In the base of a picking robot, cooling air rises round an upright motor to a fan in the lid. This part keeps that air apart from the fresh air outside it. Heights are from the underside of the 25 mm deck.

- The deck's air vents reach out to a diameter of 150; a seat up to 3 mm deep may be cut round them.
- The lid's underside is at 168. A foam ring, 128 to 172 across and 5 thick, sticks there and seals when squeezed by 30%. Four 8 mm holes in it, on a 148.5 circle, make room for the fan's nuts, which stand 2 mm down from the lid.
- Fresh-air inlets in the lid begin at a diameter of 182.
- Four leads leave through a grommet for a 22 mm hole, centred at height 146 on the x axis.
- Mains equipment stands close by; the air reaches about 55 °C.
- 200 a year.

The wall must stand between diameters 150 and 182 and meet the foam ring. Stock tube of 160 x 3 does so: its 154 bore clears the vents, and its end meets the foam all round. The nut holes reach out to 156.5, so beside them only the outer 1.75 mm of the wall seals.

Flame-retardant polycarbonate insulates beside the mains equipment and stays stiff at 55 °C. It comes as tube, so the work is two saw cuts and one drilled hole.

The lower end stands 3 mm deep in the deck, at height 22, where adhesive holds and seals it. The upper end is at 168 − 0.7 × 5 = 164.5, which squeezes the foam by 30%. That makes the tube 142.5 long. The 22 mm cable port at 146 leaves 7.5 mm of wall above it, enough to keep the sealing end whole.

The model, in CadQuery:

```python
"""Duct. Leads the air from under the deck past the fourth motor to the fan; z = 0 at the deck's underside."""

import cadquery as cq

FOAM_SQUEEZE = 0.3
DECK_T = 25
CROWN_H = 99
LID_T = 3
KERB_RISE = 47
DUCT_D, DUCT_WALL, DUCT_SEAT, DUCT_PORT = 160, 3, 3, (22, 0, 146)  # from the deck up to the fan; its cable port: diameter, bearing, height
DUCT_GASKET = (172, 128, 5)


def sleeve(outside, bore, start, end):
    return (
        cq.Workplane("XY")
        .workplane(offset=start)
        .circle(outside / 2)
        .circle(bore / 2)
        .extrude(end - start)
    )


LID_Z = CROWN_H - LID_T
DUCT_TOP = DECK_T + LID_Z + KERB_RISE - (1 - FOAM_SQUEEZE) * DUCT_GASKET[2]

port_d, bearing, height = DUCT_PORT
port = (
    cq.Workplane("YZ", origin=(0, 0, height))
    .circle(port_d / 2)
    .extrude(DUCT_D)
    .rotate((0, 0, 0), (0, 0, 1), bearing)
)

result = sleeve(DUCT_D, DUCT_D - 2 * DUCT_WALL, DECK_T - DUCT_SEAT, DUCT_TOP).cut(port)
```
